A swivelling yoke stands on this hollow post, which turns in a fixed base. Heights run upward from the post's lower end; angles are from +x.

- Bearings 25 x 37 x 7: at 28 to 35 mm and 63 to 70 mm, already in the base. The post enters from below.
- Yoke: a split hub with a 24.9 mm bore grips from 74 mm up. A 4 mm pin, 40 mm long, crosses along x at 112.5 mm.
- Encoder ring: bore 15 mm, 18 mm long, upper face at 19.5 mm. A set screw at 5.5 mm, from +x, must keep its heading.
- Slip ring sleeve: soft, 10.5 mm outside, 6 mm long, pushed in from below.
- Lock tooth: 4.7 mm wide, between 21.5 and 26.5 mm, reaching in to 15 mm from the axis. It locks at 137.4° and every 45° from there.
- Six thin leads pass through.
- Load: 20 N sideways at 301 mm.
- Two a year.

Aluminium 6061 is light and easy to turn, and strong enough: 20 N x 234.5 mm above the upper bearing, on a 25 mm tube with a 16 mm bore, gives 4 MPa.

The diameters follow the way in. The top is 24.9 mm and the upper seat 24.98 mm, so both slide through the lower bearing. The lower seat, 25.01 mm, presses in last, up to a 28 mm shoulder. Between them the post is relieved to 24.6 mm. Both seats are turned in one chucking, so they run true to each other, and are masked when the post is anodised.

The lock's notches are milled in a 38 mm collar that is part of the post, so nothing can slip: eight, 5 mm wide.

On the nose, a flat 7 mm from the axis fixes the encoder's heading. The nose is 14.98 mm wide and masked like the seats: at 15 mm it would be exactly as wide as the ring's bore, and anodising would add about 0.01 mm, so the ring might not go on. Inside, a 10.4 mm seat grips the sleeve, and its shoulder backs it when the slip ring is pushed in. The 16 mm bore runs 84 mm down from the top; 8.5 mm continues through the nose. The pin's hole is reamed to 4.05 mm.

The model, in FreeCAD:

```python
"""Post."""

import math

import FreeCAD as App
import Part
from FreeCAD import Vector

RING_PRESS = 0.01
RING_SLIDE = 0.02
BASE_TOP = 100  # from the bench, as are YAW_LOW, POST_FOOT and AXIS_Z; the post's own heights start at POST_FOOT
RECESS_AT = (21, 48)
YAW_BORE = 25
YAW_W = 7
YAW_SPAN = 35
YAW_LOW = BASE_TOP - YAW_W - YAW_SPAN
POST_FOOT, POST_L = 30, 127
NOSE_D, NOSE_BORE, POST_BORE, POST_BORE_L, POST_MOUTH = 15, 8.5, 16, 84, 1  # NOSE_D is the encoder ring's bore; the nose is RING_SLIDE under it, and masked when the post is anodised
SLEEVE_SEAT_D, SLEEVE_SEAT_L, SLEEVE_LEAD_IN = 10.4, 6.5, 0.6  # its shoulder backs the sleeve as the slip ring's rotor goes in
ENCODER_AT, ENCODER_SEAT_D, NOSE_FLAT, NOSE_FLAT_L = 19.5, 20, 7, 10  # one set screw bears on the flat, so that the index keeps its heading
KEY_L = 40
KEY_HOLE = 4.05
COLLAR_D, COLLAR_AT, COLLAR_T = 38, 21.5, 5
NOTCHES, NOTCH_W, NOTCH_R = 8, 5, 14.5
SHOULDER_D, POST_RELIEF_D, POST_GRIP_D = 28, 24.6, 24.9
TOOTH_R = 17
PAWL_REACH = math.sqrt(math.hypot(*RECESS_AT) ** 2 - TOOTH_R**2)  # tangent to the circle of radius TOOTH_R, so that the load on the lock's tooth passes through its pivot, at RECESS_AT
NOTCH_HEADING = math.degrees(math.atan2(RECESS_AT[1], RECESS_AT[0]) + math.atan2(PAWL_REACH, TOOTH_R))
AXIS_Z = BASE_TOP + 231
ARM_RISE = 65
BAND_R = 120
BAND_T = 7
LAP_R = BAND_R + BAND_T / 2
KEY_AT = AXIS_Z - ARM_RISE - LAP_R - POST_FOOT


def turned(profile):
    """A solid of revolution about z from (radius, z) corners."""
    points = [Vector(r, 0, z) for r, z in profile]
    face = Part.Face(Part.makePolygon(points + points[:1]))
    return face.revolve(Vector(0, 0, 0), Vector(0, 0, 1), 360)


def post_profile():
    """The post's outside, (radius, z) from its foot upward."""
    low, high = YAW_LOW - POST_FOOT, BASE_TOP - YAW_W - POST_FOOT
    nose, tight, sliding, relief, grip = (NOSE_D - RING_SLIDE) / 2, (YAW_BORE + RING_PRESS) / 2, (YAW_BORE - RING_SLIDE) / 2, POST_RELIEF_D / 2, POST_GRIP_D / 2
    return [(nose - 0.5, 0), (nose, 0.5), (nose, ENCODER_AT), (ENCODER_SEAT_D / 2, ENCODER_AT), (ENCODER_SEAT_D / 2, COLLAR_AT), (COLLAR_D / 2, COLLAR_AT), (COLLAR_D / 2, COLLAR_AT + COLLAR_T),
            (SHOULDER_D / 2, COLLAR_AT + COLLAR_T), (SHOULDER_D / 2, low), (tight, low), (tight, low + YAW_W), (relief, low + YAW_W + 1),
            (relief, high - 1), (sliding, high), (sliding, high + YAW_W), (grip, high + YAW_W + 0.5), (grip, POST_L - 1), (grip - 0.6, POST_L)]


post = turned([(NOSE_BORE / 2, 0), *post_profile(), (POST_BORE / 2 + POST_MOUTH, POST_L), (POST_BORE / 2, POST_L - POST_MOUTH), (POST_BORE / 2, POST_L - POST_BORE_L),
               (NOSE_BORE / 2, POST_L - POST_BORE_L - (POST_BORE - NOSE_BORE) / 2 * math.tan(math.radians(20)))])

half = NOTCH_W / 2
a = Vector(NOTCH_R + half, -half, COLLAR_AT)
b = Vector(NOTCH_R + 10, -half, COLLAR_AT)
c = Vector(NOTCH_R + 10, half, COLLAR_AT)
d = Vector(NOTCH_R + half, half, COLLAR_AT)
outline = Part.Wire([
    Part.LineSegment(a, b).toShape(),
    Part.LineSegment(b, c).toShape(),
    Part.LineSegment(c, d).toShape(),
    Part.Arc(d, Vector(NOTCH_R, 0, COLLAR_AT), a).toShape(),
])
notch = Part.Face(outline).extrude(Vector(0, 0, COLLAR_T))
for i in range(NOTCHES):  # the yoke locks square to the base, and every 45 degrees from there
    post = post.cut(notch.rotated(Vector(0, 0, 0), Vector(0, 0, 1), NOTCH_HEADING + i * 360 / NOTCHES))

post = post.cut(Part.makeCylinder(SLEEVE_SEAT_D / 2, SLEEVE_SEAT_L))
post = post.cut(Part.makeCone(SLEEVE_SEAT_D / 2 + SLEEVE_LEAD_IN, SLEEVE_SEAT_D / 2, SLEEVE_LEAD_IN))
post = post.cut(Part.makeBox(NOSE_D, NOSE_D, NOSE_FLAT_L, Vector(NOSE_FLAT, -NOSE_D / 2, 0)))
post = post.cut(Part.makeCylinder(KEY_HOLE / 2, KEY_L, Vector(-KEY_L / 2, 0, KEY_AT), Vector(1, 0, 0)))

result = post.removeSplitter()
Part.show(result)
```
